A robot's drive wheel hangs on the end of a short steel axle that leaves a plastic gear case. Design the bearing at the wheel's side of that case.

Distances run from the case's inner floor toward the wheel:
- Axle: 6 mm diameter, 80 rpm.
- Seat: a bore of 9.0 mm in an ABS boss, from 0 to 7 mm. It widens to 9.6 mm over the last 1.1 mm at each end. The boss is 12.6 mm across.
- A collar on the axle, 8 mm across, runs 0.15 mm inside the floor. It pushes against the bearing when the wheel is forced inward, which is toward the robot's middle and away from the case.
- The wheel's hub face, 11 mm across, is at 8.8 mm. When the wheel is forced toward the case, the axle stops on the bearing at the case's far side after 0.2 mm.

Radial load: 27 N, since the wheel overhangs. The bearing gets no service for the robot's life, and dust and hair collect at the wheel. 200,000 a year.

With no service and a slow shaft, a plain bearing that carries its own oil is enough. I choose sintered bronze, pressed to shape and soaked in oil; at this number the bush needs no machining.

The bore is 6.05 mm, for 0.05 mm of running clearance, and bears over 8 mm. Pressure is 27 / (6 × 8) = 0.56 MPa at 0.025 m/s, a small fraction of what the material carries.

The body is 7 mm long, like the seat, and 9.08 mm across, which gives 0.08 mm of press in the ABS, over the seat's straight 4.8 mm. That keeps the ABS stretched by 0.08 / 9 = 0.9%, and some oils crack ABS under strain, so the bush's oil must be one that ABS withstands. Its plain end lies level with the case's floor and faces the axle's collar. Only the press fit holds the bush against the collar's push, so that needs a push-out test, on aged parts too, since ABS relaxes.

At the other end a flange, 11.5 mm across and 1.5 mm thick, stops the bush against the boss. It ends at 8.5 mm, 0.3 mm short of the hub. The hub doesn't run on it, since the axle stops after 0.2 mm; if that stop wears by 0.1 mm, the hub meets bronze instead of ABS. Nothing seals the gap, so dust and hair can reach the bore, and a life test with both must show that the bush lasts. The ends are chamfered, with small flats so that the punches have no sharp edges.

CAD program (CadQuery, mm):

```python
"""Long bush. Its flange lies between the case's boss and the wheel's hub."""

import cadquery as cq

BUSH_PRESS = 0.08
BUSH_RUN = 0.05
AXLE_D = 6
LONG_BUSH = (9, 7)
BUSH_FLANGE = (11.5, 1.5)


def spun(*corners):
    """A profile of (radius, z) revolved about an upright axis."""
    return cq.Workplane("YZ").polyline(corners).close().revolve(360, (0, 0), (0, 1))


def bush_end(bore, outside):
    """Each chamfer ends in a flat, for the punch."""
    r0, r1 = (bore + BUSH_RUN) / 2, outside / 2
    return [(r0, 0.25), (r0 + 0.15, 0.25), (r0 + 0.4, 0), (r1 - 0.45, 0), (r1 - 0.15, 0.3), (r1, 0.3)]


(outside, length), (flange, thick) = LONG_BUSH, BUSH_FLANGE
top = [(r, length + thick - z) for r, z in bush_end(AXLE_D, flange)[::-1]]

result = spun(*bush_end(AXLE_D, outside + BUSH_PRESS), ((outside + BUSH_PRESS) / 2, length), (flange / 2, length), *top)
```
